I need the L-shaped bar of a pallet fork, without its hooks; we use 4,000 a year. It carries 4.4 kN centred 500 mm ahead of the shank's front face, and must take three times that without a permanent bend. Pallets are 1,000 mm deep. The tip should reach at least 800 mm in but not come out at the far side, and it must find the pallet's openings easily.

Heights from the ground, blade resting on it: two hooks are welded to the shank's back. The upper one's weld face ends at 528 mm. The lower one's goes down to about 55 mm and needs a flat back to there. The hooks are of weldable steel, fitted before any heat treatment. The loader is small, so mass matters. Expect scraping on concrete and rain.

The proof load decides the steel. Three times 4.4 kN at 515 mm, to the middle of the shank, is 6.8 kNm. On 100 × 30 mm bar that is 455 MPa, and the curve of the heel raises it to about 610 MPa inside. Structural steel would stay bent, so I use 42CrMo4, hardened and tempered to 36 HRC after the hooks are welded on warm. It yields near 950 MPa.

The bar is bent hot to 25 mm inside radius. Outside that is 55 mm, so the back is flat from just where the lower hook's weld face ends. A larger bend would run under that face.

The blade is 915 mm long, 85 mm short of a pallet's far side. Its last 460 mm is bent up 2.5 degrees and milled level on top, so it tapers from below to 10 mm and saves about 3.6 kg. The tip narrows to 58 mm. The shank ends at 542 mm.

The model, in OpenSCAD:

```openscad
// Fork. One flat bar, bent at the heel. Its end is bent up and faced level, which tapers the blade from below; the tip is trimmed.

$fn = 96;

FORK_W = 100;
FORK_T = 30;
FORK_EDGE_R = 3;
BLADE_L = 915;
SHANK_H = 542;
HEEL_R = 25;  // inside the bend
TAPER_L = 460;
TAPER_ANGLE = 2.5;
TIP_W = 58;
TIP_L = 70;
TIP_R = 250;
TIP_STOCK = 3;  // milled off the bar's end
FORK_L = FORK_T + BLADE_L;

eps = 0.01;

middle = FORK_T / 2;
rise = (TAPER_L + TIP_STOCK) * tan(TAPER_ANGLE);

// Corners of the bar's centre line as [y, z], from the shank's top to the untrimmed tip.
fork_line = [
    [-middle, SHANK_H],
    [-middle, middle],
    [TAPER_L - FORK_L, middle],
    [-FORK_L - TIP_STOCK, middle + rise]
];

function arc(centre, r, from, to, steps) = [
    for (i = [0 : steps])
        let (a = from + (to - from) * i / steps)
        centre + r * [cos(a), sin(a)]
];

// Stations [point, angle] round a bend; the angle is that of the bar's outer side.
function bend(corner, r, from, to, steps) =
    let (
        start = corner - r * tan((from - to) / 2) * [sin(from), -cos(from)],
        centre = start - r * [cos(from), sin(from)]
    )
    [
        for (i = [0 : steps])
            let (a = from + (to - from) * i / steps)
            [centre + r * [cos(a), sin(a)], a]
    ];

path = concat(
    [[fork_line[0], 0]],
    bend(fork_line[1], HEEL_R + FORK_T / 2, 0, -90, $fn / 4),
    bend(fork_line[2], HEEL_R + FORK_T / 2, -90, -90 - TAPER_ANGLE, 2),
    [[fork_line[3], -90 - TAPER_ANGLE]]
);

// Bar's cross-section: [across the width, towards the outer side]
section = [
    for (k = [0 : 3])
        let (
            side = [[1, 1], [-1, 1], [-1, -1], [1, -1]][k],
            centre = [side.x * (FORK_W / 2 - FORK_EDGE_R), side.y * (FORK_T / 2 - FORK_EDGE_R)]
        )
        each arc(centre, FORK_EDGE_R, 90 * k, 90 * (k + 1), $fn / 4)
];

module bar() {
    n = len(section);
    last = len(path) - 1;
    polyhedron(
        points = [
            for (s = path, p = section)
                [p.x, s[0].x + p.y * cos(s[1]), s[0].y + p.y * sin(s[1])]
        ],
        faces = concat(
            [[for (i = [n - 1 : -1 : 0]) i]],
            [
                for (j = [0 : last - 1], i = [0 : n - 1])
                    let (k = (i + 1) % n)
                    [j * n + i, j * n + k, (j + 1) * n + k, (j + 1) * n + i]
            ],
            [[for (i = [0 : n - 1]) last * n + i]]
        ),
        convexity = 4
    );
}

module facing() {
    translate([-FORK_W, -FORK_L - TAPER_L - FORK_T, FORK_T])
        cube([2 * FORK_W, 2 * (TAPER_L + FORK_T), FORK_T]);
}

module tip_trim() {
    chord = [(FORK_W - TIP_W) / 2, TIP_L];
    half = norm(chord) / 2;
    centre = [(FORK_W + TIP_W) / 4, TIP_L / 2]
        - sqrt(pow(TIP_R, 2) - pow(half, 2)) * [chord.y, -chord.x] / norm(chord);
    direction = atan2(-chord.x, chord.y);
    spread = asin(half / TIP_R);
    flank = arc(centre, TIP_R, direction + spread, direction - spread, $fn / 4);
    side = FORK_W / 2 + eps;

    translate([0, -FORK_L, -eps])
        linear_extrude(FORK_T + 2 * eps)
            polygon(concat(
                flank,
                [for (i = [len(flank) - 1 : -1 : 0]) [-flank[i].x, flank[i].y]],
                [[-side, TIP_L], [-side, -TIP_L], [side, -TIP_L], [side, TIP_L]]
            ));
}

difference() {
    bar();
    facing();
    tip_trim();
}
```
